Each end of a desk's crossbeam needs a piece that lets the buyer bolt it to a side rail. Datum: the beam's axis.

The beam is a 30 x 30 mm square tube, and it butts squarely against this piece. On the other side the rail offers two M8 threads at the height of the axis, 33 mm to the front and 33 mm to the rear. Each thread has a 15 mm flange that stands 1.5 mm proud of the rail, and the piece rests on these flanges. There is 4.5 mm between the beam's end and the rail's face.

The desk top lies 15 mm above the axis and must not be touched. The joint carries up to 600 N downward and about 150 N along the beam. The bolts are turned from the beam's side with a hex key. That makes 20,000 a year.

The 4.5 mm gap less the 1.5 mm flanges leaves 3 mm, so the piece is a flat plate of 3 mm DC01. It is pierced and blanked in one press stroke, then welded to the beam's end.

It measures 96 x 29 mm. The 29 mm height keeps its upper edge 0.5 mm below the desk top. The length leaves 10.5 mm of steel between each hole and the plate's end. The 9 mm holes give an M8 bolt normal clearance. At 33 mm from the axis, a 14 mm button head clears the beam's side by 11 mm, enough for the weld and the key.

A pull of 150 N bends the plate between beam and bolts: 75 N x 18 mm / 43 mm³ = 31 MPa. The corners are rounded to 3 mm.

The part in CadQuery (millimetres):

```python
"""End plate."""

import cadquery as cq

CLEAR = {6: 6.6, 8: 9}  # ISO 273 medium holes
PLATE_T = 3
PLATE_R = 3
END_PLATE_L = 96
END_PLATE_W = 29
END_PITCH = 66

result = (
    cq.Workplane("XY")
    .box(END_PLATE_L, END_PLATE_W, PLATE_T, centered=(True, True, False))
    .edges("|Z")
    .fillet(PLATE_R)
    .faces(">Z")
    .workplane(origin=(0, 0, PLATE_T))
    .rarray(END_PITCH, 1, 2, 1)
    .hole(CLEAR[8])
)
```
